A fork truck must be able to carry the hub of a wafer tool, about 450 kg, on two blades up to 125 mm wide and 50 mm thick, entering from either side. Taking the hub's axis at the floor as datum, the two blade guides run crosswise, centred 220 mm ahead and 130 mm behind; each lies on two rails whose tops are at 190.8 mm and whose outer sides are 379.6 mm to either side, and at 267 mm it carries a controller with valves, 11 kg in all, held by one M5 x 8 screw through a 3 mm lug at mid-length, and one or two skirt brackets within 85 mm of its ends. With the weight centred near the axis, the rear guide lifts the most, 450 x 220 / 350 = 283 kg or 2.8 kN; 24 are made a year.

Rectangular S235 tube, 152.4 x 76.2 mm with a 2.1 mm wall, is guide and beam in one. Inside it measures 148.2 x 72 mm, which leaves the largest blade 23 mm in width and 22 mm in height for steering in. Being closed underneath, it also keeps the hub from tipping off the blades.

It is sawn to 759.3 mm, so its open ends finish flush with the rails' outer sides and a blade can enter from left or right. Even if a blade bore only at mid-length, 2.8 kN x 708 mm / 4 = 496 N·m would stress the tube as a beam to 19 MPa.

The controller's M5 thread is tapped through the upper wall only. At its full 8 mm the screw would pass the 3 mm lug and the 2.1 mm wall and stand 2.9 mm into the guide, where a lifting blade would bear on its tip and bend the wall. So it is cut to 5 mm under its head before the controller is fitted. It then ends within the wall and gets 2.5 turns there, enough for a box that rests on the tubes. Welding to the rails comes before powder coating.

The part in build123d (millimetres):

```python
"""Fork tube."""

from itertools import pairwise
from math import acos, cos, pi, radians, sin, tan
from build123d import *

SHEET = 1.52
TUBE_L = 50.8
TUBE_WALL = 2.1
TUBE_CORNER = 3
SKIRT_FACE = 498
FORK = (152.4, 76.2)
LEG_Y = SKIRT_FACE / cos(pi / 8) * sin(pi / 4) - SHEET - TUBE_L / 2
CUT = Mode.SUBTRACT


def oblong(w, h, r=0, at=(0, 0)):
    return [(at[0] + i * w / 2, at[1] + j * h / 2, r) for i, j in ((-1, -1), (1, -1), (1, 1), (-1, 1))]


def bent_path(points, radii, closed=False):
    """Straights and tangent arcs through corner points; a negative radius is a chamfer of that size."""
    corners = []
    for k, (p, r) in enumerate(zip(points, radii)):
        if not r:
            corners.append((p, None, p))
            continue
        a, b = (points[k - 1] - p).normalized(), (points[(k + 1) % len(points)] - p).normalized()
        half = acos(a.dot(b)) / 2
        if r < 0:
            corners += [(q, None, q) for q in (p - a * r, p - b * r)]
        else:
            corners.append((p + a * (r / tan(half)), p + (a + b).normalized() * (r / sin(half) - r), p + b * (r / tan(half))))
    edges = []
    for this, following in pairwise(corners + corners[:1] if closed else corners):
        if this[1] is not None:
            edges.append(Edge.make_three_point_arc(*this))
        if (following[0] - this[2]).length > 1e-6:
            edges.append(Edge.make_line(this[2], following[0]))
    return Wire(edges)


def outline(points):
    """A closed wire through (u, v) or (u, v, corner radius)."""
    return bent_path([Vector(p[0], p[1]) for p in points], [p[2] if len(p) > 2 else 0 for p in points], closed=True)


def across(axis, at, frame):
    plane = {"x": Plane.YZ.offset(at), "y": Plane.XZ.offset(-at), "z": Plane.XY.offset(at)}[axis]
    plane = Plane(frame * plane.location)
    return plane, -plane.z_dir if axis == "y" else plane.z_dir


def prism(points, start, end, axis="z", mode=Mode.ADD, frame=Location()):
    plane, way = across(axis, start, frame)
    with BuildSketch(plane) as sketch:
        add(Face(outline(points)))
    extrude(sketch.sketch, end - start, dir=way, mode=mode)


def rod(d, start, end, at=((0, 0),), axis="z", mode=Mode.ADD, frame=Location()):
    plane, way = across(axis, start, frame)
    with BuildSketch(plane) as sketch:
        with Locations(*at):
            Circle(d / 2)
    extrude(sketch.sketch, end - start, dir=way, mode=mode)


def drill(d, start, end, at=((0, 0),), axis="z", frame=Location()):
    rod(d, start, end, at, axis, CUT, frame)


def box_tube(length, w, h, start=0, end=0):
    """Along x, with its outer side on y = 0 and its middle on z = 0; start and end are mitres."""
    prism([(0, 0), (length, 0), (length - w * tan(radians(end)), w), (w * tan(radians(start)), w)], -h / 2, h / 2)
    prism(oblong(w, h, TUBE_CORNER, (w / 2, 0)), 0, length, "x", Mode.INTERSECT)
    prism(oblong(w - 2 * TUBE_WALL, h - 2 * TUBE_WALL, TUBE_CORNER - TUBE_WALL, (w / 2, 0)), 0, length, "x", CUT)


with BuildPart() as part:
    box_tube(2 * LEG_Y + TUBE_L, *FORK)
    drill(5, 0, FORK[1], [(LEG_Y + TUBE_L / 2, FORK[0] / 2)])  # M5 for the controller, whose screw is cut to 5 to end within the wall

result = part.part
```
